Three upright pieces lock the two level plates of a drawing toy together. A child pushes them in from the rim, by hand, with no fastener. Give radii from the toy's axis and heights from the paper.

The lower plate lies between 65.8 and 68 mm and has a 2.0 mm wide slot from radius 43 mm out to its rim at 60 mm. The upper plate lies between 94 and 96.2 mm, with a 2.0 mm slot from radius 38 mm to its rim at 45 mm. Both are 2.2 mm foam board.

A weight spins below the lower plate. It sweeps a radius of 11 mm and its underside is at 59.3 mm. When the pens that serve as legs are out, the toy must stand on these pieces with the weight clear of the table.

On the upper plate, the front piece also stops a panel from sliding forward. The panel's outer face is 31 mm from the axis. The toy weighs 110 g; make 150,000 pieces a year.

Crossed slots do the locking. The plates are slotted from the rim, so the fin is slotted from its inner edge: to radius 43 mm at the lower plate and 38 mm at the upper. Cut from the same kind of 2.2 mm foam board, with 2.0 mm slots, both sides of each joint are squeezed by 0.2 mm. The slot mouths are rounded so that a child can find them.

The fin runs from 45 to 105 mm above the paper. Its foot is 14 mm below the weight, and its inner edge, at radius 28 mm, is 17 mm outside the weight's sweep.

Above the upper plate the inner edge steps out to 31 mm. There the front fin touches the panel over 5.6 mm of height, between its rounded corners, and stops it. All three fins are the same, so they can't be mixed up and one steel-rule die cuts them all. The upper outer corner has a 20 mm radius.

The part in FreeCAD (millimetres):

```python
"""Fin. x is the radius from the robot's axis, y the height above the paper."""

import math
import FreeCAD as App
import Part
from FreeCAD import Vector

BOARD = 2.2
GRIP = 0.2  # how much the board is squeezed in a fit, 9% of its thickness
SLOT = BOARD - GRIP
LEAD_IN = 0.8  # radius of the upper corner at the upper slot's mouth
CORNER = 2.5
LOWER_D = 120
LOWER_TOP = 68  # above the paper
DECK_GAP = 26  # clear height between the two plates
UPPER_UNDER = LOWER_TOP + DECK_GAP
UPPER_TOP = UPPER_UNDER + BOARD
LOWER_LAP, UPPER_LAP = 43, 38  # radii at which the slots of deck and fin bottom on each other
FIN_IN, FIN_OUT = 28, LOWER_D / 2  # radii
FIN_TONGUE = 31  # radius at which the part above the upper plate ends; the front fin stops the panel there
FIN_BOTTOM, FIN_H = 45, 60
FIN_SHOULDER = 20


def upright_edges(shape):
    return [e for e in shape.Edges if abs(e.CenterOfMass.z) < 0.01]


def corners_at(shape, *points):
    return [min(upright_edges(shape), key=lambda e: math.dist((e.CenterOfMass.x, e.CenterOfMass.y), p)) for p in points]


top = FIN_BOTTOM + FIN_H
laps = ((LOWER_LAP, LOWER_TOP - BOARD / 2), (UPPER_LAP, UPPER_TOP - BOARD / 2))

points = [(FIN_IN, FIN_BOTTOM), (FIN_OUT, FIN_BOTTOM), (FIN_OUT, top), (FIN_TONGUE, top), (FIN_TONGUE, laps[1][1]), (FIN_IN, laps[1][1])]
outline = Part.makePolygon([Vector(x, y, -BOARD / 2) for x, y in points + points[:1]])
fin = Part.Face(outline).extrude(Vector(0, 0, BOARD))
for x, y in laps:
    fin = fin.cut(Part.makeBox(FIN_OUT, SLOT, BOARD, Vector(x - FIN_OUT, y - SLOT / 2, -BOARD / 2)))
fin = fin.removeSplitter()

fin = fin.makeFillet(FIN_SHOULDER, corners_at(fin, (FIN_OUT, top)))
fin = fin.makeFillet(
    CORNER,
    [e for e in upright_edges(fin) if abs(e.CenterOfMass.x - FIN_IN) < 0.01 or abs(e.CenterOfMass.y - FIN_BOTTOM) < 0.01]
    + corners_at(fin, (FIN_TONGUE, top)),
)
fin = fin.makeFillet(LEAD_IN, corners_at(fin, (FIN_TONGUE, UPPER_TOP)))

result = fin
Part.show(result)
```
